Suction hoses on a sanding robot wear out, and an owner must be able to change one without taking its holders off the arm. Each holder is a split ring. Its fixed half stays on the arm, and this part is the removable half, 2,000 a year.

Datum is the hose's centre, in the flat joint between the halves. The hose is corrugated, 32 mm outside, with folds about 2 mm deep, and must not creep along its length, because each joint of the arm needs its own slack. The fixed half is 28 mm wide and 62 mm across, and has two M4 threads, 13.5 mm deep, 23.5 mm to each side of the centre. A snagged hose may pull with 20 N. Hose and ring rub past sleeves and workpieces, so nothing should catch.

The hose flexes in this ring all day, so I choose acetal, which slides well and is gentle on the hose. The shape is turned as a full ring, 62 mm outside, 32 mm bore and 28 mm wide, and then faced back to the joint, so it matches the fixed half.

Clamping hard enough to stop creep would crush the hose. Instead a rib in the bore, 1.5 mm high and 2.4 mm wide at its root, lies in one fold and stops it positively. All four rims have 4 mm chamfers, which ease the hose's bend at the bore and take off the sharp rims outside.

Two 4.5 mm holes stand midway in the 15 mm wall. Pockets 8 mm wide, open to the outside, sink the screws' heads and leave 8 mm of plastic under them. An M4 × 20 screw then reaches 12 mm into the fixed half.

The model, in build123d:

```python
"""Hose ring cap. The half that comes off to change the hose."""

from collections import namedtuple
from math import hypot
from build123d import *

CLEARANCE = {2.5: 2.9, 3: 3.4, 4: 4.5, 5: 5.5, 6: 6.6, 8: 9}
CAP_HEAD = {2: 3.8, 2.5: 4.5, 3: 5.5, 4: 7, 5: 8.5, 6: 10, 8: 13}
SUNK = 0.3  # countersunk heads lie this far under the face
HOSE_D = 32
HOSE_RING_R = 31
HOSE_RING_WIDTH = 28
HOSE_RING_RIB, HOSE_RING_SCREW_Y, HOSE_RING_GRIP, HOSE_RING_POCKET = 1.5, 23.5, 8, 8


def frame(origin, z, x=None):
    return Location(Plane(origin, x_dir=x, z_dir=z))


def chamfered(profile):
    """Corners (r, z); a third number breaks that corner."""
    points = []
    for k, (r, z, *size) in enumerate(profile):
        for other in (profile[k - 1], profile[(k + 1) % len(profile)]) if size else ():
            share = size[0] / hypot(other[0] - r, other[1] - z)
            points.append((r + (other[0] - r) * share, z + (other[1] - z) * share))
        if not size:
            points.append((r, z))
    return points


def section(profile):
    """The half section of a round piece, as a sketch to revolve."""
    return Face(Wire.make_polygon([(r, 0, z) for r, z in chamfered(profile)]))


def sleeve(inner, outer, low, high):
    return [(inner, low), (outer, low), (outer, high), (inner, high)]


Drilled = namedtuple("Drilled", "at along d depth tap pitch tap_depth sink ream bore", defaults=(0, 0, 0, 0, 0, None))


def passage(at, along, size, thickness, sunk=False, counterbore=0):
    """A clearance hole for a screw, plain, countersunk or counterbored."""
    return Drilled(at, along, CLEARANCE[size], thickness + 0.5, sink=sunk and round(2.24 * size + 2 * SUNK, 2), bore=counterbore and (CAP_HEAD[size] + 1, counterbore))


def drill(holes):
    """Cuts the holes from the part that is being built; each ends in the drill's point."""
    cutters = []
    for h in holes:
        r = h.d / 2
        if h.tap or h.ream:
            wide, deep = (h.tap / 2, h.tap_depth) if h.tap else (h.ream / 2, h.depth - 0.5)
            mouth = [(wide, -0.5), (wide, deep), (r, deep)]
        elif h.sink:
            mouth = [(h.sink / 2 + 1, -1), (r, h.sink / 2 - r)]
        elif h.bore:
            mouth = [(h.bore[0] / 2, -0.5), (h.bore[0] / 2, h.bore[1]), (r, h.bore[1])]
        else:
            mouth = [(r, -0.5)]
        cutter = Solid.revolve(section([(0, mouth[0][1]), *mouth, (r, h.depth), (0, h.depth + 0.6 * r)]), 360, Axis.Z)
        cutters.append(frame(h.at, h.along) * Rot(0, 0, 40) * cutter)
    add(cutters, mode=Mode.SUBTRACT)


def hose_ring_profile():
    """The rib in the bore lies in a fold of the hose, and keeps each joint's slack in its place."""
    bore, half = HOSE_D / 2, HOSE_RING_WIDTH / 2
    return [*((*p, 4) for p in sleeve(bore, HOSE_RING_R, -half, half)), (bore, 1.2), (bore - HOSE_RING_RIB, 0.6), (bore - HOSE_RING_RIB, -0.6), (bore, -1.2)]


def hose_ring_screws(x):
    return [(x, side * HOSE_RING_SCREW_Y, 0) for side in (1, -1)]


def hose_ring_cap_holes():
    return [passage(p, (1, 0, 0), 4, HOSE_RING_GRIP) for p in hose_ring_screws(-HOSE_RING_GRIP)]


with BuildPart() as cap:
    revolve(section(hose_ring_profile()), Axis.Z)
    split(bisect_by=Plane.YZ, keep=Keep.BOTTOM)
    with BuildSketch(Plane.YZ.offset(-HOSE_RING_GRIP)), PolarLocations(HOSE_RING_SCREW_Y + 5, 2):
        SlotCenterToCenter(10, HOSE_RING_POCKET)
    extrude(amount=-HOSE_RING_R, mode=Mode.SUBTRACT)
    drill(hose_ring_cap_holes())

result = cap.part
```
